Five power semiconductors on a mains converter's board need one common cooler in a forced air stream.

Requirements, in mm, from the devices' mounting plane (x 0, devices on the + side), the board's top (z 0) and mid-length (y 0):
- A bridge rectifier 30 wide, 22 W, and four TO-247 packages 16 wide on pads 19 wide, with 18, 6, 5 and 5 W.
- Each is held by an M3 x 10 screw, 20 to 23 above the board; package, pad and washer take up 5.2 to 5.9 of its length.
- Fixed from below by M3 x 6 screws through the 1.6 board.
- Air flows along y at a few m/s, up to 50 °C. The mounting face stays under 95 °C.
- Capacitors stand at x −30, an insulating film at z 31.4; 116 is free along y.
- 30,000 needed yearly.

56 W with 45 K to spare asks for 45 / 56 = 0.8 K/W. The air runs one way, so a constant section suits it: 6063-T6, extruded, sawn to length, drilled and tapped.

The devices set the length. The bridge and four packages at 19.5 mm pitch take 109 mm with their pads, so I saw it at 110.

A 6 mm spine spreads the heat and holds the threads. Seven fins, 1.2 mm thick and 21 mm deep, stand off its back with 3.5 mm gaps along the air. The section is 27 x 29.4 mm, inside the room given. With the lowest fin's underside on the board, about 33,000 mm² meets the air. At 3 m/s the gaps' 441 mm² pass 1.3 l/s, which 56 W warms by 39 K, or 19 K on average. Gaps like these give some 36 W/m²K, so the face stands 56 / (0.033 x 36) = 47 K above that air: 50 + 19 + 47 = 116 °C. As drawn, the sink thus runs 21 K too hot at 3 m/s. Before it is made, the air must be guided through the gaps at about 10 m/s; with some 48 W/m²K the same sum then gives 50 + 6 + 35 = 91 °C. That must be tested.

The device screws sit 21.75 mm up, level with the middle of a gap, so their holes break out between fins. Three tapped holes in the spine's foot, 50 mm apart, take the M3 x 6 screws.

The model, in OpenSCAD:

```openscad
// Switch sink.

$fn = 96;

M3 = 3;
M3_DRILL = 2.5;
SINK_L = 110;
SINK_W = 27;
SINK_SPINE = 6;
FINS = 7;
FIN_T = 1.2;
FIN_PITCH = 4.7;
SINK_H = (FINS - 1) * FIN_PITCH + FIN_T;
SINK_FEET = [for (y = [-50, 0, 50]) [-SINK_SPINE / 2, y]];
FOOT_DEPTH = 6;
FOOT_DRILLED = 7.5;
SWITCHES = ["Q1", "D5", "Q2", "Q3"];
SWITCH_Y = -13;
SWITCH_PITCH = 19.5;
DEVICE_Z = 4.5 * FIN_PITCH + FIN_T / 2;
// along the sink; the bridge lies on grease, the others on pads
DEVICE_Y = [
    ["D1", -39],
    for (k = [0 : len(SWITCHES) - 1]) [SWITCHES[k], SWITCH_Y + k * SWITCH_PITCH]
];
EPS = 0.01;

module sink_section() {
    translate([-SINK_SPINE, 0])
        square([SINK_SPINE, SINK_H]);
    for (k = [0 : FINS - 1])
        translate([-SINK_W, k * FIN_PITCH])
            square([SINK_W, FIN_T]);
}

module sink() {
    difference() {
        rotate([90, 0, 0])
            linear_extrude(height = SINK_L, center = true)
                sink_section();

        for (device = DEVICE_Y)
            translate([EPS, device[1], DEVICE_Z])
                rotate([0, -90, 0])
                    cylinder(h = SINK_SPINE + 2 * EPS, d = M3);

        for (foot = SINK_FEET)
            translate([foot[0], foot[1], -EPS]) {
                cylinder(h = FOOT_DEPTH + EPS, d = M3);
                cylinder(h = FOOT_DRILLED + EPS, d = M3_DRILL);
            }
    }
}

sink();
```
